The elbow motor of a palletizing robot goes into its cast housing through a large side opening, which this cover shuts.

Coordinates (x rearward, z up) run from the elbow axis, in mm.

- Opening, corner by corner: (−69, 72), (84, 72), (84, −82), (0, −116), (−108, −84), (−108, −8), (−69, −8).
- M5 threads in a flat milled land at (−73, 78), (98, 78), (95, −2), (0, −128), (−121, −94), (−121, 26).
- Between x −90 and 104 the housing's underside is round, 141 from the axis. In front of that it is flat at z −108 as far as x −125, then rises; behind, it steps up to z −16. The cover must not stand out past it.
- No working load; it rides on a moving arm.
- Dusty hall, painted surroundings.
- 400 a year, taken off for motor service.

The opening is irregular and the housing below it is round. A plain rectangle over all six screws would put its lower front corner at (−121, −128) or beyond, at least 20 mm below the casting's flat underside there. So the outline follows the opening: an arc of 139 mm radius below, straight edges above and in front.

A laser cuts such a shape as cheaply as a rectangle, and no tool has to be paid off. DC01 of 2 mm is enough for a cover without load.

The centre of every 5.5 mm hole lies at least 10 mm inside the edge. The square outer corners are rounded 6 to 8 mm. After cutting, the piece is tumbled and painted.

CAD program (CadQuery, mm):

```python
"""Side cover, drawn flat from the elbow axis: x is rearward, y is up (the brief's z), and z runs outward from the joint face."""

import cadquery as cq

CLEAR = {3: 3.4, 4: 4.5, 5: 5.5, 6: 6.6, 8: 9, 10: 11, 12: 13.5, 14: 15.5}
BULGE_D = 282
SIDE_COVER_SCREWS = [(-73, 78), (98, 78), (95, -2), (0, -128), (-121, -94), (-121, 26)]
GRIP = 2

bulge = (
    cq.Workplane("XY")
    .circle(BULGE_D / 2 - 2)
    .extrude(GRIP)
    .intersect(cq.Workplane("XY").box(203, 150, GRIP, centered=False).translate((-100, -150, 0)))
)

cover = (
    cq.Workplane("XY")
    .polyline([(-83, 90), (110, 90), (110, -12), (60, -12), (-60, -105), (-132, -105), (-132, 37), (-83, 37)])
    .close()
    .extrude(GRIP)
    .edges(cq.selectors.NearestToPointSelector((110, -12, GRIP / 2)))
    .fillet(6)
    .edges("|Z and (>Y or <X)")
    .fillet(8)
    .union(bulge)
)

holes = cq.Workplane("XY").pushPoints(SIDE_COVER_SCREWS).circle(CLEAR[5] / 2).extrude(GRIP)

result = cover.cut(holes)
```
